A stack of three circuit boards with a battery has to be held together as one bundle, in any attitude. About 6 g hangs from the lowest board when it is upside down.

Datum: middle of the lowest board's underside, x lengthwise, y across, z up.

- The bundle's outline (y, z), in mm: (−9, 0), (−9, 1), (−7.95, 11.9), (−6.5, 13.7), (3.35, 13.8), (5.55, 11.9), (7.3, 7.6), (8.3, 4.5), (9, 1), (9, 0).
- Wires leave the lowest board through holes that begin at x = −4.6 mm. A bare resistor lead passes outward at x = 5.4 mm. Cover neither.
- Under the lowest board, y = −5.5 to 5.5 mm belongs to another joint.
- It touches live parts, so it must insulate.
- It goes on cold, by hand, and adds as little mass as possible. 20 a year.

Adhesive tape drawn taut round the bundle holds all the boards at once and needs no holes or screws in them. PET tape, 0.1 mm thick with its adhesive, insulates and weighs little. Strength is no issue: 0.06 N on two runs of 9 × 0.1 mm is about 0.03 MPa.

The strip is 9 mm wide, from x = −4 to 5 mm. That leaves 0.6 mm to the wire holes and 0.4 mm to the resistor lead, nearly all the width there is. It spans straight from corner to corner of the outline.

It does not close on itself. Each end turns under the lowest board and sticks to it for 3.3 mm, up to y = ±5.7 mm, which leaves the middle free for the other joint. The strip is cut flat, then wound onto the bundle by hand.

The part in CadQuery (millimetres):

```python
"""Wrap. Here x starts at the strip's edge, which lies at x = -4 from the datum; y and z are the datum's own."""

import math
import cadquery as cq

TAPE = 0.1  # insulating tape with its adhesive
PITCH = 2.54
CONTROLLER = (33, 18, 1)
RADIO, RADIO_AT = (29, 15, 1), (-1, 0.8)
HEADER = (2 * PITCH, 4 * PITCH, 2.5)
CRYSTAL = (10.3, 3.8, 3.5)
CRYSTAL_EDGE = 0.5
CRYSTAL_AT = (1.2, 4.6)
BATTERY = (22, 10, 3)
CONVERTER, CONVERTER_AT = (22, 13.5, 1.2), (-0.4, -1.2)
INDUCTOR = (4, 4, 1.8)
INDUCTOR_AT = (-3.4, -3.3)
BATTERY_PAD = (3, 9, 1.5)
CONVERTER_PAD = (21, 9, 1.5)
RADIO_Z = CONTROLLER[2] + HEADER[2]
BATTERY_Z = RADIO_Z + RADIO[2] + BATTERY_PAD[2] + TAPE
CONVERTER_Z = BATTERY_Z + BATTERY[2] + TAPE + CONVERTER_PAD[2]
DECK_Z = CONVERTER_Z + CONVERTER[2]
WRAP_WIDTH = 9
WRAP_BEND = 0.1
WRAP_END = 5.7
RESISTOR_D = 1.9
SETTING_AT = (-3, 4.2)


def wrap_path():
    """The inside of the tape, in y and z: drawn taut round the controller and over converter, inductor, resistor, crystal and radio."""
    half, right, left = CONTROLLER[1] / 2, CONVERTER_AT[1] - CONVERTER[1] / 2, CONVERTER_AT[1] + CONVERTER[1] / 2
    slope = 2 * math.atan2(RESISTOR_D / 2, CONVERTER[1] / 2 - SETTING_AT[1])
    return [(-half, 0), (-half, CONTROLLER[2]), (right, DECK_Z),
            (CONVERTER_AT[1] + INDUCTOR_AT[1] - INDUCTOR[1] / 2, DECK_Z + INDUCTOR[2]), (left - RESISTOR_D / math.tan(slope), DECK_Z + RESISTOR_D), (left, DECK_Z),
            (RADIO_AT[1] + CRYSTAL_AT[1] + CRYSTAL[1] / 2, RADIO_Z + RADIO[2] + CRYSTAL[2] - 0.8 * CRYSTAL_EDGE), (RADIO_AT[1] + RADIO[1] / 2, RADIO_Z + RADIO[2]),
            (half, CONTROLLER[2]), (half, 0)]


# a closed sleeve of tape round the stack
sleeve = (
    cq.Workplane("YZ")
    .polyline(wrap_path())
    .close()
    .extrude(WRAP_WIDTH)
    .edges("|X")
    .fillet(WRAP_BEND)
    .faces("<X or >X")
    .shell(TAPE)
)

# the gap between the strip's ends, under the controller
gap = cq.Workplane("YZ").rect(2 * WRAP_END, 4 * TAPE).extrude(WRAP_WIDTH)

result = sleeve.cut(gap)
```
